A robot's battery stands on a steel tray and must stay there over sills, in a knock, or when the robot is laid on its side for service.

- Battery: 5 kg, 144 mm long, 116 wide, 160 high; take 250 N in any direction as the shock.
- A foam pad, 130 × 40 × 10 mm, lies on top and should be squeezed by about a third.
- The tray has clearance holes for M4 screws, driven from below, at ±86 mm along and ±11 mm across from the battery's centre.
- The tray's edges along the battery's long sides are turned up 18 mm above its floor, 2 mm clear of the battery, and keep it from sliding out across.
- Battery and this part go up together through the floor plate, where this part has a slot 199 × 44 mm.
- There are 187 mm between the tray and the deck above.
- No tool reaches the top of the tray once the battery is in.

One band over the top does the job, bent as a hat from 40 × 2 mm steel strip and zinced. Strip of the right width needs only its bends and four holes.

The legs stand 145 mm apart inside, which leaves 0.5 mm at each end of the battery. The inside height is 166.7 mm, so the 10 mm pad is squeezed to 6.7 mm and takes up the battery's height tolerance. An upward shock of 250 N puts 125 N in each leg. The screws stand 12.5 mm outside the leg, so the foot bends at about 60 MPa. The top bends more: 250 N spread over the 130 mm pad would give about 190 MPa if its ends could turn freely, and gives about 120 MPa with the legs holding the corners, which mild steel still takes without yielding. Sideways knocks are to be tested.

Since no spanner gets in from above, the feet have 5.4 mm holes for pressed-in M4 nuts. Over the feet the strap is 191 mm long, so it passes the slot with 4 mm to spare at each end.

The model, in CadQuery:

```python
"""Battery strap."""

import cadquery as cq

CLINCH_HOLE = 5.4
BRACKET_T = 2
BATTERY = (144, 116, 160)
PAD_T = 10
PAD_SQUEEZE = 3.3
STRAP_WIDE = 40
STRAP_SCREWS = [(-86, -11), (86, -11), (-86, 11), (86, 11)]

half = BATTERY[0] / 2 + 0.5
high = BATTERY[2] + PAD_T - PAD_SQUEEZE  # squeezes its pad
foot = 23

radius = BRACKET_T  # the inside radius is one thickness
outer = radius + BRACKET_T

# Sheet bent along a path in x and z: one half, then its mirror image
strap = (
    cq.Workplane("XZ")
    .moveTo(0, high)
    .lineTo(half - radius, high)
    .tangentArcPoint((radius, -radius))
    .lineTo(half, outer)
    .tangentArcPoint((outer, -outer))
    .lineTo(half + foot, 0)
    .lineTo(half + foot, BRACKET_T)
    .lineTo(half + outer, BRACKET_T)
    .tangentArcPoint((-radius, radius))
    .lineTo(half + BRACKET_T, high - radius)
    .tangentArcPoint((-outer, outer))
    .lineTo(0, high + BRACKET_T)
    .close()
    .extrude(STRAP_WIDE / 2, both=True)
    .mirror("YZ", union=True)
)

holes = cq.Workplane("XY").pushPoints(STRAP_SCREWS).circle(CLINCH_HOLE / 2).extrude(BRACKET_T)

result = strap.cut(holes)
```
